In a pH electrode, a glass stem and a porous ceramic rod pass side by side out of a gel-filled tube into the sample. One part must hold both and keep gel and sample apart, except through the rod. Heights are in mm from a ledge in the tube.

- Tube: plastic, bore 8.73 at the ledge, widening to 8.86 at 6 above it. The ledge's opening is 8.1 × 6.7.
- Stem: glass, 4.0 across, 0.7 left of the tube's axis. It must not touch hard plastic.
- Rod: 1.5 across, 2.8 right of the axis, from 4 below the ledge to 8 above it. Its upper end must stand in the gel.
- Assembly: the part slides down the stem, then is pushed down the tube from above.
- Pressure: a metre of water, 0.01 N/mm².
- Water and potassium chloride gel, 0 to 50 °C.
- Quantity: 30,000 a year.

Glass, ceramic and plastic meet here, and a soft plug can seal against all three without cracking the stem. Silicone bears both the gel and the water, and the plug is compression moulded.

Every fit is an interference. The plug is 9.26 mm across in a bore of 8.73 to 8.86 mm. The stem's hole is 3.6 mm for 4.0 mm glass, and the rod's is 1.3 mm for 1.5 mm ceramic. The water pushes with only 0.01 × 61 mm² = 0.6 N, so this grip holds the plug without glue.

The plug is 6 mm high when free. Rubber keeps its volume, and the fits squeeze the plug's section from 55.8 to 46.5 mm², so in the tube it grows to about 6 × 55.8 / 46.5 = 7.2 mm. This leaves about 0.8 mm of the rod standing in the gel. A plug over 6.7 mm high when free would grow past 8 mm, bury the rod's end and break the path to the sample.

The holes are 3.5 mm apart, which leaves 1.05 mm of rubber between them. The outer edges and those of the stem's hole are rounded by 0.4 mm, so that the plug starts easily on the glass and in the tube.

CAD program (CadQuery, mm):

```python
"""Packing."""

from math import radians, tan
import cadquery as cq

DRAFT = 0.6
LEAD_IN = 0.4
SHELL_BORE = 9.6
SHELL_TOP = 4.5
LEDGE_Z = -37
STEM_D = 4
STEM_X = -0.7
PACKING_H = 6
GRIP = 0.2
JUNCTION_D = 1.5
JUNCTION_X = 2.8
SLOPE = tan(radians(DRAFT))


def chamber_r(z):
    return SHELL_BORE / 2 - (SHELL_TOP - z) * SLOPE


radius = chamber_r(LEDGE_Z + PACKING_H)
height = PACKING_H
second = (JUNCTION_X, 0)
diameter = JUNCTION_D - GRIP

plug = (
    cq.Workplane("XY")
    .circle(radius + GRIP)
    .moveTo(STEM_X, 0)
    .circle(STEM_D / 2 - GRIP)
    .extrude(height)
    .edges("%CIRCLE")
    .fillet(LEAD_IN)
    .faces(">Z")
    .workplane(origin=(0, 0, 0))
    .moveTo(*second)
    .hole(diameter)
)

result = plug
```
